Two of these, 600 a year, hold the lower eye of a locking gas spring that props up the load frame of a stair-climbing truck. The eye is 11 mm wide and turns on an 8 mm pin that the user pulls out to take the frame off; the pin's axis lies 17.5 mm above the flat top of a 25 mm square steel tube running across the machine. The spring pushes down on the pair with up to 3.7 kN when it lies lowest, 13° from the tube's top face, and swings up to 62° as the frame rises, outdoors and in all weathers.

Each lug takes half the push, 1,850 N. At 13° nearly all of it runs along the tube's top, so bending at the foot decides the size: 1,850 × cos 13° × 17.5 mm = 31.5 N m.

A foot 20 mm long and 4 mm thick has 4 × 20² / 6 = 267 mm³, which gives 118 MPa. That is half the yield of S235, so plain sheet will do. The pin's pressure in the hole is only 1,850 / (8 × 4) = 58 MPa.

The outline is laser cut: a 10 mm radius round the pin, then straight sides down to a flat foot that is welded to the tube. The hole is 8.2 mm so that the pin pulls out by hand. I drill the pair in line after welding, because weld shrinkage would otherwise make the pin bind. This is done with a long drill before the tube goes between the machine's side plates: they stand 78 mm outside the lugs and leave no room for a drill.

The model, in CadQuery:

```python
"""Stay lug. The origin lies on the pin's axis; the foot, on the tube's top, is at y = -17.5."""

import cadquery as cq

CROSS_SIZE = 20
LUG_T = 4
STAY_EYE = 17.5
STAY_BOLT = 8.2

half = CROSS_SIZE / 2
result = (
    cq.Workplane("XY")
    .moveTo(-half, -STAY_EYE)
    .lineTo(half, -STAY_EYE)
    .lineTo(half, 0)
    .threePointArc((0, half), (-half, 0))
    .close()
    .extrude(LUG_T)
    .faces(">Z")
    .workplane(origin=(0, 0, LUG_T))
    .hole(STAY_BOLT)
)
```
